In a drone's three-axis gimbal, this link hangs from the yaw motor and holds the roll motor behind the camera. From the camera's centre, the yaw motor's output face is 26 mm up, facing down, and the 23 mm roll motor, which faces forward, has its foot 34 mm aft; each has two M2 threads, 5.5 mm to either side of its axis, and a 5 mm hollow shaft for the loom, which enters the roll motor from above by a slot in its foot. A 5 mm stop pin, threaded M3, stands on top, 14.0 mm aft of the yaw axis and 5.4 mm to the right, as seen from behind. The link turns up to 150° either way inside a round opening of 42 mm radius, 16 to 18 mm above the camera's centre, and needs 4 mm for sway. The lower edge of the canopy's nose is 27 mm above the camera's centre and 29.8 mm ahead of the yaw axis. The link carries about 0.1 kg at up to 4 g, and 400 are made a year.

Two faces at right angles, one above and one behind, make this a bent strip. I cut it by laser from 2 mm aluminium 5052-H32, which bends to a 2 mm inside radius without cracking. The strip is 18 mm wide.

In place of one square corner there are two bends of 45°, which cut the corner back by 12 mm. Where the link passes the opening, this leaves 6.8 mm of room; a square corner would leave 4.9 mm. Either would do there, but the canopy's nose is closer: at 150° of yaw the two bends clear its lower edge by 4.1 mm, where a square corner would pass only 1 mm below it and strike it as the gimbal sways.

A landing loads the upright limb with 3.9 N at 34 mm. It is weakest across the roll motor's holes, where 8.4 mm of width remains: 3.9 × 34 / 5.6 = 24 MPa.

Each face has a 5 mm hole on the motor's axis and two 2.3 mm holes for the motor's screws. The loom comes down through the 5 mm hole in the top, where a nylon bush keeps it off the cut edge; the one in the upright limb takes no loom. The stop pin's screw has a 3.2 mm hole in the top. The ends are rounded to 8.5 mm, close to half the strip's width.

The part in build123d (millimetres):

```python
"""Yaw arm."""

import math
from build123d import *

CLEAR_M2 = 2.3
CLEAR_M3 = 3.2
SERVO_CASE = 8
SERVO_OUT = 4
SERVO_BORE = 5
SERVO_PCD = 11
SERVO_L = SERVO_CASE + SERVO_OUT
LINK_T, LINK_R, LINK_W = 2, 2, 18
ROLL_ARM_Y = 20
YAW_ARM_Y, YAW_ARM_Z, YAW_KNEE = ROLL_ARM_Y + LINK_T + SERVO_L, 24, 12
YAW_STOP_R = 15
YAW_STOP_ANGLE = 21


def turned(point, degrees):
    c, s = math.cos(math.radians(degrees)), math.sin(math.radians(degrees))
    return (point[0] * c - point[1] * s, point[0] * s + point[1] * c)


def outline(points, radius=0):
    """A face through the corners (x, y) or (x, y, radius), each rounded."""
    corners, ends = [Vector(p[0], p[1]) for p in points], []
    for k, corner in enumerate(corners):
        r = points[k][2] if len(points[k]) > 2 else radius
        back, on = (corners[k - 1] - corner).normalized(), (corners[(k + 1) % len(corners)] - corner).normalized()
        half = math.acos(back.dot(on)) / 2
        ends.append((corner + back * (r / math.tan(half)), corner + (back + on).normalized() * (r / math.sin(half) - r), corner + on * (r / math.tan(half)), r))
    edges = []
    for k, (a, middle, b, r) in enumerate(ends):
        edges += [Edge.make_three_point_arc(a, middle, b)] if r else []
        edges.append(Edge.make_line(b, ends[(k + 1) % len(ends)][0]))
    face = Face(Wire(edges))
    return face if face.normal_at().Z > 0 else -face


def along_y(face, half_width):
    """A side view (x, z) as a solid that reaches half_width to each side."""
    return Solid.extrude(Plane.XZ.offset(half_width) * face, (0, 2 * half_width, 0))


SERVO_HOLES = [(0, side * SERVO_PCD / 2) for side in (1, -1)]
YAW_PIN_AT, YAW_POST_AT = (turned((YAW_STOP_R, 0), YAW_STOP_ANGLE + a) for a in (0, -90))  # the stop pin's screw; the second point isn't used in this part


def bent_link(path, width, round_ends):
    """Strip along the path (x, z) of its outer face, which turns left at each bend; round_ends gives the radius of the corners at each end."""
    corners = [Vector(*p) for p in path]
    ways = [(b - a).normalized() for a, b in zip(corners, corners[1:])]
    normals = [Vector(-w.Y, w.X) for w in ways]
    inner = [corners[0] + normals[0] * LINK_T, *(c + (a + b) * (LINK_T / (1 + a.dot(b))) for c, a, b in zip(corners[1:], normals, normals[1:])), corners[-1] + normals[-1] * LINK_T]
    bend = lambda k, r: r if 0 < k < len(path) - 1 else 0
    section = [(p.X, p.Y, bend(k, LINK_R + LINK_T)) for k, p in enumerate(corners)] + [(p.X, p.Y, bend(k, LINK_R)) for k, p in enumerate(inner)][::-1]
    with BuildPart() as link:
        add(along_y(outline(section), width / 2))
        for (tip, way), radius in zip(((corners[0], ways[0]), (corners[-1], ways[-1])), round_ends):
            at_tip = link.edges().filter_by(GeomType.LINE).filter_by(lambda e: abs(e.length - LINK_T) < 0.01 and abs((Vector(e.center().X, e.center().Z) - tip).dot(way)) < 0.01 and (Vector(e.center().X, e.center().Z) - tip).length < LINK_T)
            fillet(at_tip, radius)
    return link.part


def servo_face():
    with BuildSketch() as holes:
        Circle(SERVO_BORE / 2)
        with Locations(*SERVO_HOLES):
            Circle(CLEAR_M2 / 2)
    return holes.sketch


YAW_PATH = [(YAW_ARM_Y + LINK_T, -LINK_W / 2), (YAW_ARM_Y + LINK_T, YAW_ARM_Z + LINK_T - YAW_KNEE), (YAW_ARM_Y + LINK_T - YAW_KNEE, YAW_ARM_Z + LINK_T), (-LINK_W / 2, YAW_ARM_Z + LINK_T)]
SIDE_FACE = Plane((0, 0, 0), x_dir=(0, 0, 1), z_dir=(1, 0, 0))


def yaw_face():
    with BuildSketch() as holes:
        add(servo_face())
        with Locations(YAW_PIN_AT):
            Circle(CLEAR_M3 / 2)
    return holes.sketch


ARM_ENDS = (8.5, 8.5)
path = YAW_PATH
round_ends = ARM_ENDS
last_holes = yaw_face()

with BuildPart() as link:
    add(bent_link(path, LINK_W, round_ends))
    extrude(SIDE_FACE.offset(path[0][0]) * servo_face(), LINK_T, dir=(-1, 0, 0), mode=Mode.SUBTRACT)
    extrude(Plane.XY.offset(path[-1][1]) * last_holes, LINK_T, dir=(0, 0, -1), mode=Mode.SUBTRACT)

result = link.part
```
